- Upper closure of the hydraulic unit that raises a scissor-lift welding table. It ends the cylinder, closes the oil reservoir around it and guides the ram.
- Datum: upper end of the reservoir tube, 56 mm bore, 60 mm outside. The tube is held endwise between the pump block and this part.
- Cylinder: ends 21.5 mm below the datum. Its last 7 mm is a plain nose of 33.96 mm, followed by an M36 x 1.5 thread.
- Ram: 25 mm, chromed. When fully in, its flats begin 9 mm above the datum; seal and wiper need the round below them.
- Piston: 29.92 mm with a 0.5 mm chamfer. It must stop 19 mm below the datum.
- Load at that stop: 225 bar on a 30 mm bore, 15.9 kN.
- The space above the piston must vent to the reservoir, which is filled and breathes through an M8 x 1 plug.
- Grinding dust and spatter outside. 1,000 a year.

The head must hold 15.9 kN and keep the ram in line with the cylinder. It is turned from ductile iron, which takes the pull in its thread and lets the chromed ram slide on it without a bush.

- **Socket:** a 34 mm register centres the cylinder's nose with 0.04 mm play, which the thread alone would not do. About 13 mm of M36 thread carries the load.
- **Stop:** the socket floor lies 2.5 mm past the cylinder, so the piston lands on the head. 15,900 N on a ring from 25.1 to 28.9 mm is about 98 MPa.
- **Vent:** a 3 mm hole leads from that gap into the 5 mm filler hole. Through it the space above the piston vents to the reservoir.
- **Rim:** 9 mm thick. It bears on the reservoir and ends where the ram's flats begin.
- **Seals:** the wiper sits outermost and keeps dust from the ram's O-ring. A second O-ring seals the reservoir's bore.

Two blind holes take a pin spanner.

CAD program (build123d, mm):

```python
"""Head. z runs up along the ram from the head's lower end; the datum, the reservoir tube's upper end, is at z = 43."""

from math import asin, atan2, cos, degrees, sin, sqrt
from build123d import *

SKIRT = 64
LOW, HEIGHT, HIGH = 460, 850, 1060
SIDES = (-1, 1)
RAIL = (30, 60, 3, 4.5)
HEAVY = (40, 60, 5, 6)
TUBE_W, TUBE_H, WALL, END_W = *RAIL[:3], HEAVY[0]
BASE_Z, UPPER_Z = 160, HEIGHT - SKIRT - TUBE_H / 2
PIN_OFF = 12  # hinges, pivots and axles lie this far off the middle of their tubes
ARM = 1000
HINGE_X = -492
EYE_AT = 352
EYE_UP = 40
PIN_Z, TOP_PIN_Z = BASE_Z - PIN_OFF, UPPER_Z + PIN_OFF
FOOT_X = -484
FOOT_OFF = 16
BODY_D = 60
TANK_D = 56
ROD_D = 25
CYLINDER_M = 36
SPIGOT_D = TANK_D - 0.3
TANK_RING_AT = 6
HEAD_Z = 323
HEAD_RIM = 9
FLOOR_Z = 54
REGISTER_D = 34
PISTON_L = 30
HEAD_THREAD, HEAD_SOCKET, ROD_RING_AT, ROD_WIPER = 16, 24, 10, (ROD_D, 32, 5)
FILL_Y = 22
VENT_D = 3
BREATHER = (8, 6)
GROOVES = {1.5: (1.15, 2), 2.5: (2, 3.1), 3: (2.4, 4)}  # O-ring cord: depth and width of its groove


def linkage(height):
    """The arms' slope, the unit's slope and its length from foot pin to eye at a table height."""
    a = asin((TOP_PIN_Z + height - HEIGHT - PIN_Z) / ARM)
    dx = HINGE_X - FOOT_X + EYE_AT * cos(a) + EYE_UP * sin(a)
    dz = (ARM - EYE_AT) * sin(a) + EYE_UP * cos(a)
    length = sqrt(dx**2 + dz**2 - FOOT_OFF**2)
    return degrees(a), degrees(atan2(dz, dx) + atan2(FOOT_OFF, length)), length


SHUT = int(linkage(LOW)[2])
STROKE = round(linkage(HIGH)[2] - SHUT)
STOP_Z = FLOOR_Z + PISTON_L + STROKE
HEAD_L = HEAD_Z - STOP_Z + HEAD_SOCKET


def rod(d, z0, z1, mode=Mode.ADD, at=(0, 0), plane=Plane.XY):
    """A round from z0 to z1 along the plane's normal, in the part that is being built."""
    with Locations(plane), Locations((*at, (z0 + z1) / 2)):
        Cylinder(d / 2, abs(z1 - z0), mode=mode)


def bore(d, z0, z1, at=(0, 0), plane=Plane.XY):
    rod(d, z0, z1, Mode.SUBTRACT, at, plane)


def groove(inner, outer, z, width):
    add(make_ring(inner, outer, width).moved(Pos(0, 0, z)), mode=Mode.SUBTRACT)


def ring_groove(sealed_d, cord, z, inside=False):
    """An O-ring groove about z, against a bore or (inside) a rod of sealed_d."""
    depth, width = GROOVES[cord]
    groove(*((sealed_d - 1, sealed_d + 2 * depth) if inside else (sealed_d - 2 * depth, sealed_d + 1)), z - width / 2, width)


def rims(part, d, *heights):
    """The round edges of one diameter at these heights."""
    return [e for e in part.edges().filter_by(GeomType.CIRCLE)
            if abs(2 * e.radius - d) < 0.01 and any(abs(e.arc_center.Z - z) < 0.01 for z in heights)]


def make_ring(inner, outer, length):
    with BuildPart() as p:
        rod(outer, 0, length)
        bore(inner, 0, length)
    return p.part


rim = HEAD_L - HEAD_RIM
with BuildPart() as p:
    rod(SPIGOT_D, 0, rim)
    rod(BODY_D, rim, HEAD_L)
    chamfer(rims(p, SPIGOT_D, 0) + rims(p, BODY_D, HEAD_L), 1)
    for d, z in (CYLINDER_M, HEAD_THREAD), (REGISTER_D, HEAD_SOCKET), (ROD_D + 0.08, HEAD_L):
        bore(d, 0, z)
    bore(ROD_WIPER[1], HEAD_L - ROD_WIPER[2], HEAD_L)
    bore(VENT_D, -BODY_D, 0, (0, HEAD_SOCKET - 2), Plane.XZ)  # vents the rod side, over the cylinder's end, into the filler hole
    ring_groove(TANK_D, 2.5, rim - TANK_RING_AT)
    ring_groove(ROD_D, 2.5, HEAD_L - ROD_RING_AT, inside=True)
    for d, depth in (BREATHER[0], BREATHER[1] + 2), (BREATHER[0] - 1, BREATHER[1] + 4), (5, HEAD_L):  # filler
        bore(d, HEAD_L - depth, HEAD_L, (0, FILL_Y))
    for s in SIDES:  # for a pin spanner
        bore(5, HEAD_L - 5, HEAD_L, (s * FILL_Y, 0))

result = p.part
```
